- Top cover of a road robot; it ties body, caster, handles and skirts together. 200 a year, outdoors.
- Datum: road under the axle; x forward, y left, z up, in mm. Top face at z 350.
- Body, M5: x -30, 121, 272 at y ±128; 307, 0. Caster plate: M5 at 368, ±93; M8 at 509, ±46.
- Electronics below are reached from above; their screws lie within x -50 to 272, y -99 to 70. The lid's M6 bolts: -70 and 339, ±88; 121 and 173, ±166; 12 and 86, 166. Its stiffener, y ±28, runs back to x -80. Beside it four M6 nuts, 11 across, stand 4 out of the lid's underside at -73 and -41, ±46.
- Wheel guard, M6: -34 and 78, -163; also sideways at x -68, z 324.
- Handles at z 328: front 140 centres, rear 256. Lift: 120 and 225 N.
- Skirts: M5 at z 324, x -20, 75 and 211, and two more towards the nose.
- Passing through: hose 15 at 453, -96; lamp and button at 49 and -20, 154.
- Tyres begin at y ±218.

The deck has a large opening in its middle, so its edges must carry the load. I use 2 mm 5052 with a 38 mm flange folded down all round: six flanges, with corners welded shut. The flanges also give handles and skirts an upright face.

It is 675 long and 360 wide, 38 clear of the tyres, and narrows from x 350 to a nose 160 wide. The opening is 334 x 212, with a notch at the rear, 116 wide, that passes the lid's stiffener and the nuts beside it.

The lid's holes are 9 mm for rivet nuts, whose flanges can also space the lid for a seal. Screw patterns shared with the welded body get 6.5 holes for M5 and 10 for M8. The hose has a 25 mm hole, lamp and button 32 mm each.

Laser cutting suits the many holes, and 200 a year wouldn't repay a press tool this large.

The part in CadQuery (millimetres):

```python
"""Deck. x and y are as in the brief, but z = 0 is its top face, 350 above the road."""

import math
import cadquery as cq

UP = cq.Vector(0, 0, 1)
SIDES = (-1, 1)  # right, left
SHEET = 2
BEND_R = 2
CLEAR = {3: 3.4, 4: 4.5, 5: 5.5, 6: 6.6, 8: 9}
LOOSE = {4: 5, 5: 6.5, 6: 7.5, 8: 10}  # holes whose pattern spans bends or welds
CLINCH = {4: (5.4, 7.9, 2), 5: (6.4, 8.7, 2), 6: (8.7, 11, 4)}  # hole, body, height
RIVET_NUT = (9, 16, 2, 12)  # M6: hole, flange, its height, length under it
DECK_Z, DECK_REAR, DECK_HALF, KINK_X, NOSE_X, NOSE_HALF, DECK_FLANGE = 350, -100, 180, 350, 575, 80, 38
TAPER = math.degrees(math.atan2(DECK_HALF - NOSE_HALF, NOSE_X - KINK_X))
DECK_SCREWS = [*((x, s * 128) for s in SIDES for x in (-30, 121, 272)), (307, 0)]
OPENING, OPENING_NOTCH = (-54, 280, 106), (-84, 58)
HOSE_HOLE, HOSE_HOLE_D = (453, -96), 25
SKIRT_SCREW_Z, SKIRT_SCREWS, NOSE_SKIRT_SCREWS = 324, (-20, 75, 211), (38, 212)
HATCH_BOLTS = [*((x, s * 88) for x in (-70, 339) for s in SIDES), *((x, s * 166) for x in (121, 173) for s in SIDES), (12, 166), (86, 166)]  # the last two flank the beacon
HANDLE_Z = 328
FRONT_HANDLE = 140
REAR_HANDLE = 256
SWIVEL_X = 509
NOSE_SCREWS = [(368, s * 93) for s in SIDES]
NOSE_BOLTS = [(SWIVEL_X, s * 46) for s in SIDES]
FENDER_BOLTS = [(x, -163) for x in (-34, 78)]
RIB_BOLT = (-68, SKIRT_SCREW_Z)
BEACON_AT = (49, 154)
STOP_AT = (-20, 154)
DECK_PASS = 32


def flange(start, end, depth):
    """Folds a flange down from the edge start to end of a flat sheet that lies to its left."""
    edge, out = end - start, BEND_R + SHEET
    return (
        cq.Workplane(cq.Plane(origin=start, xDir=edge.cross(UP), normal=edge * -1))
        .moveTo(out, -depth)
        .lineTo(out, -out)
        .tangentArcPoint((0, 0), relative=False)
        .lineTo(-1, 0)
        .lineTo(-1, -SHEET)
        .lineTo(0, -SHEET)
        .tangentArcPoint((BEND_R, -out), relative=False)
        .lineTo(BEND_R, -depth)
        .close()
        .extrude(-edge.Length)
    )


def holes(plane, points, diameter, depth):
    """Round holes that reach depth to each side of the plane."""
    return cq.Workplane(plane).pushPoints(points).circle(diameter / 2).extrude(depth, both=True)


def nose_face(side):
    """The slanted face of the nose, seen from outside on the right; its origin lies at the kink, level with the deck's top."""
    angle = math.radians(-side * TAPER)
    along = cq.Vector(math.cos(angle), math.sin(angle), 0)
    return cq.Plane(origin=(KINK_X, side * DECK_HALF, 0), xDir=along, normal=along.cross(UP))


def opening():
    """The deck's opening under the hatch, as a solid to cut away."""
    (x0, x1, half), (notch_x, notch) = OPENING, OPENING_NOTCH
    right = [(notch_x, -notch, 5), (x0, -notch, 8), (x0, -half, 12), (x1, -half, 12)]
    corners = right + [(x, -y, r) for x, y, r in right[::-1]]
    body = cq.Workplane("XY").workplane(offset=-3).polyline([(x, y) for x, y, r in corners]).close().extrude(6)
    for x, y, r in corners:
        body = body.edges(cq.selectors.NearestToPointSelector((x, y, 0))).fillet(r)
    return body


out, kink = BEND_R + SHEET, math.tan(math.radians(TAPER / 2))
right = [(DECK_REAR + out, out - DECK_HALF), (KINK_X - out * kink, out - DECK_HALF), (NOSE_X - out, out * math.tan(math.radians(45 - TAPER / 2)) - NOSE_HALF)]
corners = [cq.Vector(x, y, 0) for x, y in right + [(x, -y) for x, y in right[::-1]]]
edges = [(a + (b - a).normalized(), b - (b - a).normalized()) for a, b in zip(corners, corners[1:] + corners[:1])]

deck = cq.Workplane("XY").polyline([(p.x, p.y) for edge in edges for p in edge]).close().extrude(-SHEET)
for k, (a, b) in enumerate(edges):
    deck = deck.union(flange(a, b, DECK_FLANGE))
    # each flange runs on to within a hair of the next; the corners are welded shut and dressed
    before, after = (0.85 + BEND_R * math.tan((b - a).getAngle(d - c) / 2) for c, d in (edges[k - 1], edges[(k + 1) % len(edges)]))
    outward = (b - a).cross(UP).normalized()
    wall = (
        cq.Workplane(cq.Plane(origin=a + outward * BEND_R, xDir=b - a, normal=outward))
        .center(-before, -DECK_FLANGE)
        .box(before + (b - a).Length + after, DECK_FLANGE - out - 0.5, SHEET, centered=False)
    )
    deck = deck.union(wall)

deck = (
    deck.cut(opening())
    .cut(holes("XY", HATCH_BOLTS, RIVET_NUT[0], 3))
    .cut(holes("XY", FENDER_BOLTS, CLINCH[6][0], 3))
    .cut(holes(cq.Plane.named("XZ", origin=(0, -DECK_HALF, 0)), [(RIB_BOLT[0], RIB_BOLT[1] - DECK_Z)], LOOSE[6], 3))
    .cut(holes("XY", DECK_SCREWS + NOSE_SCREWS, LOOSE[5], 3))
    .cut(holes("XY", NOSE_BOLTS, LOOSE[8], 3))
    .cut(holes("XY", [HOSE_HOLE], HOSE_HOLE_D, 3))
    .cut(holes("XY", [BEACON_AT, STOP_AT], DECK_PASS, 3))
    .cut(holes("XZ", [(x, SKIRT_SCREW_Z - DECK_Z) for x in SKIRT_SCREWS], LOOSE[5], DECK_HALF + 1))
)
for side in SIDES:
    deck = deck.cut(holes(nose_face(side), [(s, SKIRT_SCREW_Z - DECK_Z) for s in NOSE_SKIRT_SCREWS], LOOSE[5], 3))
for x, span in ((NOSE_X, FRONT_HANDLE), (DECK_REAR, REAR_HANDLE)):
    deck = deck.cut(holes(cq.Plane.named("YZ", origin=(x, 0, 0)), [(s * span / 2, HANDLE_Z - DECK_Z) for s in SIDES], CLEAR[6], 3))

result = deck
```
